Pipettes with mouth ends from 4 to 8 mm are pushed by hand into this part of a pipette controller, with 20 N at most, and must sit airtight and hang safely. Its upper end, the datum, lies against a 25 mm filter disc whose hub, 6.7 mm outside and 8 mm long, points down into it; the filter must come out together with it against about 11 N. A screwed nose holds it from below with a lip 35.2 mm under the datum, open to 13 mm, and guides that leave a 17.9 mm circle up to 19 mm under the datum and flare above that; from 11 mm under the datum upward, 27 mm is free. Misuse brings 50 N of push, overfilled samples wet it, and it is steamed at 121 °C; 50,000 a year.

One soft part has to fit every mouth end, so the mouth is a cone, from 9.3 to 4.3 mm over 22 mm. An 8 mm end meets it about 6 mm in. Past the cone it narrows more steeply to a 2 mm throat. A 4 mm end seats only there, short of the filter, and its grip is to be tested.

Silicone of 50 Shore A stretches over the ends and stands the steam. The push needed is to be tested.

The upper bore is 5.6 mm on the 6.7 mm hub, a 20% stretch, and 8.5 mm deep so that the hub goes in fully. I estimate 25 N to pull it off, well over the 11 N that holds the filter above.

The body is 17.5 mm across and 36 mm long, 0.8 mm more than the room, so the nose presses it against the filter. A 21 mm flange spreads that on the disc. The mould's two pins meet above the throat, clear of the gripping cone.

The part in build123d (millimetres):

```python
"""Pipette adapter. Grips the pipette in its tapered mouth and the filter's hub in its upper bore.

Z runs up from the mouth's open end; the datum, the upper end, is at Z = 36.
"""

from build123d import *

ROOT_R = 0.4
ADAPTER_D = 17.5
ADAPTER_L = 36
ADAPTER_FLANGE_D = 21
ADAPTER_FLANGE_T = 2
MOUTH_D, MOUTH_END, MOUTH_L = 9.3, 4.3, 22  # tapered mouth for the pipettes
THROAT_D, THROAT_L = 2, 2  # stops mouth ends of 4 short of the filter
HUB_BORE, HUB_DEPTH = 5.6, 8.5  # grips the hub twice as hard as the filter is held from above, so the filter comes out with the adapter
LEAD_IN = 0.8


def turned(*outline):
    """The solid of revolution about Z of an outline of (r, z), or (r, z, radius) at a rounded corner."""
    with BuildPart() as solid:
        with BuildSketch(Plane.XZ) as section:
            Polygon(*[corner[:2] for corner in outline], align=None)
            for r, z, radius in (corner for corner in outline if len(corner) == 3):
                fillet(section.vertices().sort_by_distance((r, z))[0], radius)
        revolve(axis=Axis.Z)
    return solid.part


r, flange, flange_z = ADAPTER_D / 2, ADAPTER_FLANGE_D / 2, ADAPTER_L - ADAPTER_FLANGE_T
hub, hub_z = HUB_BORE / 2, ADAPTER_L - HUB_DEPTH
with BuildPart() as adapter:
    add(turned((MOUTH_D / 2, 0), (r, 0, LEAD_IN), (r, flange_z, ROOT_R), (flange, flange_z), (flange, ADAPTER_L), (hub + LEAD_IN, ADAPTER_L),
               (hub, ADAPTER_L - LEAD_IN), (hub, hub_z), (THROAT_D / 2, hub_z), (THROAT_D / 2, hub_z - THROAT_L), (MOUTH_END / 2, MOUTH_L)))

result = adapter.part
```
